The long rear conveyor of a return loop runs between two side rails, each joined from two halves. This is the inner half at the driven end.

Datum: driven end, underside, outer face (mm).
- Other half joins at 2,162.5.
- Legs, 45 square, under the rail at 292.5 and at the joint.
- Belt: top 70 above the underside, edge 52.5 in from the outer face. The rail must also keep flat blanks on it.
- Drum bearing holder: one M8 screw through the rail's side, 35 from the end and 38 up.
- Belt tensioner at 1,742.5: a neck 50 wide rises from below, between 33.5 and 48.5 in from the outer face. Its bolt is turned from above by a socket, on an axis 41 in.
- Load: 400 N anywhere.
- 20 a year.

It is beam, blank guide and bearing carrier in one, which suggests a channel open toward the belt. I fold it from 3 mm S235, 90 mm high and 45 mm wide. The top stands 20 mm over the belt; its flange ends 7.5 mm short of the belt's edge. The flange alone does not guide the blanks: its underside is 17 mm above the belt, so a flat blank, at most 4 mm thick, slides under it and can run against the tensioner's bolt, which stands upright there. So a 3 mm strip, 23 mm high, is welded upright along the upper flange's edge, from the rail's top to 3 mm below the belt's top. It clears the belt's edge by 4.5 mm and ends 2 mm short of the driven end, clear of the next conveyor. It is left out only at the socket's notch, with its ends rounded there. In that gap the M8 bolt's shank stands 3 mm behind the strip's face, but a corner of its head can stand 0.5 mm past it: the fitter leaves the head with a flat toward the belt, which lies 0.5 mm behind the face. The blanks come from the other half, which has the same slot: I ask its designer for the same strip, butted to this one without a step, or a blank under its flange runs against this strip's end. Where the blanks enter that half, the first 200 mm of its strip must be only 20 mm high and bent outward under the flange, as far as the rail's side, to lead them in. The bearing holder lies protected inside; the head of its screw stands on the outer face.

Between the legs it spans 1,870 mm. One rail alone under 400 N sees 400 × 1.87 / 4 = 187 N m; at about 14,100 mm³, not counting the strip, that is 13 MPa, and it sags 0.4 mm.

The flanges would block the tensioner. The lower one has a notch 51 mm wide and 11.5 mm deep for the neck; the upper one a notch 24 mm wide and 16 mm deep for the socket. The web stays whole there.

A 9 mm hole takes the bearing's M8 screw. All openings are laser cut before folding. The strip is then stitch welded from above, so that the blanks meet no bead. The halves are butt welded over the middle leg and coated with the frame.

The model, in build123d:

```python
"""Rear head rail.

The origin is on the outer face, at the middle of the rail's length and height. +X points to the driven end, +Y up, +Z toward the belt.
The branches for tail, chain and capped serve the sister rails and are idle here.
"""

from build123d import *

BELT_Z = 900  # top of all level belts
CLEAR = {4: 4.5, 5: 5.5, 6: 6.6, 8: 9, 10: 11}  # clearance holes by thread
CLINCH_HOLE = {5: 6.4, 6: 8.7}
RAIL_W, RAIL_H, RAIL_T = 45, 90, 3
LEG_H = 830
LOOP_W = 505
LEFT_END, RIGHT_END = -1310, 3015  # where curves and straights meet
REAR_L = RIGHT_END - LEFT_END
CAP_SCREW = 18
BELT_T = 2
DRUM_D = 60
DRUM_L = 404
DRUM_IN = 35
DRUM_Z = BELT_Z - BELT_T - DRUM_D / 2
CUP_D = 48
CUP_SCREW = 8
SLACKEN, RETENSION = 12, 4  # a tail bearing's travel, to fit and to track the belt
TAKE_UP, TAKE_UP_SHIFT = SLACKEN + RETENSION, (SLACKEN - RETENSION) / 2
LUG_T = 10
SPANNER_WINDOW = (36, 32)
TAIL_GUARD_SCREWS = (-10, 110)
IDLER_END = 2
REAR_TENSIONER_X = -420
CHEEK_T = 15
CHEEK_NECK = 50
SOCKET_NOTCH = 24
GUIDE_T, GUIDE_H = 3, LEG_H + RAIL_H - BELT_Z + 3  # the strip that guides the blanks, from the rail's top to 3 below the belt's
GUIDE_SHORT, GUIDE_R = 2, 2  # it ends short of the driven end, and is rounded beside the socket's notch
CHAIN_IN = 36
RUN_DRIVE = dict(name="Run", chain="Short", pitches=11, angle=60, plate=(-14, 140, 35), guard=(-14, 140, 44), low=182, earth=(0, 60), ear=-28)
DRIVE_PLATE_BACK = 14
DRIVE_TAB = CHAIN_IN + DRIVE_PLATE_BACK - RAIL_W
RUN_NOTCH_X = 22
ON = (Align.CENTER, Align.CENTER, Align.MIN)
CUT = Mode.SUBTRACT
X, Y, Z = Vector(1, 0, 0), Vector(0, 1, 0), Vector(0, 0, 1)
SIDES = (-1, 1)


def at(origin, z_dir=Z, x_dir=None):
    """A place whose own Z and X point along the given ways."""
    return Plane(origin=origin, x_dir=x_dir, z_dir=z_dir).location


def flange_section(root, out, t, depth):
    """A right-angle bend of inside radius t and its flange, rising from the sheet's edge at root."""
    with BuildSketch(Plane(root, x_dir=out, z_dir=out.cross(Z))) as section:
        with Locations((0, 2 * t)):
            Circle(2 * t)
            Circle(t, mode=CUT)
        Rectangle(2 * t, 2 * t, align=Align.MIN, mode=Mode.INTERSECT)
        with Locations((t, 2 * t)):
            Rectangle(t, depth - 2 * t, align=Align.MIN)
    return section.sketch


def tray(length, width, t, ends=0, sides=0, short=0):
    """A sheet on z = 0 with flanges folded up at its ends (X) and sides (Y), which stop short of the corners."""
    x, y = length / 2 - 2 * t * bool(ends), width / 2 - 2 * t * bool(sides)
    with BuildPart() as sheet:
        Box(2 * x, 2 * y, t, align=ON)
        for s in SIDES:
            if ends:
                extrude(flange_section(X * s * x, X * s, t, ends), y - short, both=True)
            if sides:
                extrude(flange_section(Y * s * y, Y * s, t, sides), x - short, both=True)
    return sheet.part


def holes(points, d, normal=Z, depth=None):
    """Drills the part that is being built at these points of a face."""
    with Locations(*[at(Vector(p), normal) for p in points]):
        Hole(d / 2, depth)


JACKING_HEAD = SLACKEN + LUG_T + 14  # from a tail bearing's side to the middle of the spanner's window
LOWER_FLANGE = Plane((0, RAIL_T - RAIL_H / 2, 0), x_dir=X, z_dir=-Y)
UPPER_EDGE = Plane((0, RAIL_H / 2, RAIL_W), x_dir=X, z_dir=-Y)


def tensioner_notches(x, width, drum_l):
    """Notches the rail that is being built: below for the cheek's neck, above for the socket on its bolt."""
    back = (width - drum_l) / 2 - IDLER_END - CHEEK_T
    with Locations((x, -RAIL_H / 2, back)):
        Box(CHEEK_NECK + 1, 2 * RAIL_T, RAIL_W, align=ON, mode=CUT)
    with Locations((x, RAIL_H / 2, back + (CHEEK_T - SOCKET_NOTCH) / 2)):
        Box(SOCKET_NOTCH, 2 * RAIL_T, RAIL_W, align=ON, mode=CUT)


length = REAR_L / 2
head = 1
tail = 0
chain = False
capped = False
travel = 0
tensioner = REAR_TENSIONER_X

drum, y = length / 2 - DRUM_IN, DRUM_Z - LEG_H - RAIL_H / 2
with BuildPart() as rail:
    add(tray(length, RAIL_H, RAIL_T, sides=RAIL_W))
    if head:
        holes([(head * drum, y)], CLEAR[CUP_SCREW])
    if tail:
        with BuildSketch(), Locations((tail * (drum - TAKE_UP_SHIFT - travel / 2), y)):
            SlotCenterToCenter(TAKE_UP + travel, CLEAR[CUP_SCREW])
        with BuildSketch(LOWER_FLANGE), Locations((tail * (drum - CUP_D / 2 - JACKING_HEAD - 1.5 * travel), RAIL_W)):
            RectangleRounded(SPANNER_WINDOW[0] + travel, 2 * SPANNER_WINDOW[1], 3)
        extrude(amount=RAIL_T, mode=CUT)
        holes([(tail * (drum - travel - x), -RAIL_H / 2, RAIL_W / 2) for x in TAIL_GUARD_SCREWS], CLINCH_HOLE[5], Y, RAIL_T)
    if chain:
        tab = RUN_DRIVE["plate"][1] - RUN_NOTCH_X
        with BuildSketch(LOWER_FLANGE), Locations((head * (drum - RUN_NOTCH_X - tab / 2), RAIL_W)):
            Rectangle(tab, 2 * DRIVE_TAB)  # carries the drive plate
        extrude(amount=RAIL_T)
        with BuildSketch(LOWER_FLANGE), Locations((head * (drum - RUN_NOTCH_X), RAIL_W)):
            RectangleRounded(82, 44, 3)
        extrude(amount=RAIL_T, mode=CUT)
    if capped:
        holes([(tail * (length / 2 - CAP_SCREW), -RAIL_H / 2, RAIL_W / 2)], CLINCH_HOLE[5], Y, RAIL_T)
    if tensioner:
        tensioner_notches(-head * (length / 2 + tensioner), LOOP_W, DRUM_L)
        with BuildSketch(UPPER_EDGE) as strip:  # keeps blanks from sliding under the upper flange
            with Locations((-head * GUIDE_SHORT / 2, 0)):
                Rectangle(length - GUIDE_SHORT, GUIDE_T, align=(Align.CENTER, Align.MIN))
            with Locations((-head * (length / 2 + tensioner), 0)):
                Rectangle(SOCKET_NOTCH, RAIL_W, mode=CUT)  # passes the socket
            fillet(strip.vertices().group_by(Axis.Y)[-1].sort_by(Axis.X)[1:3], GUIDE_R)
        extrude(amount=GUIDE_H)

result = rail.part
```
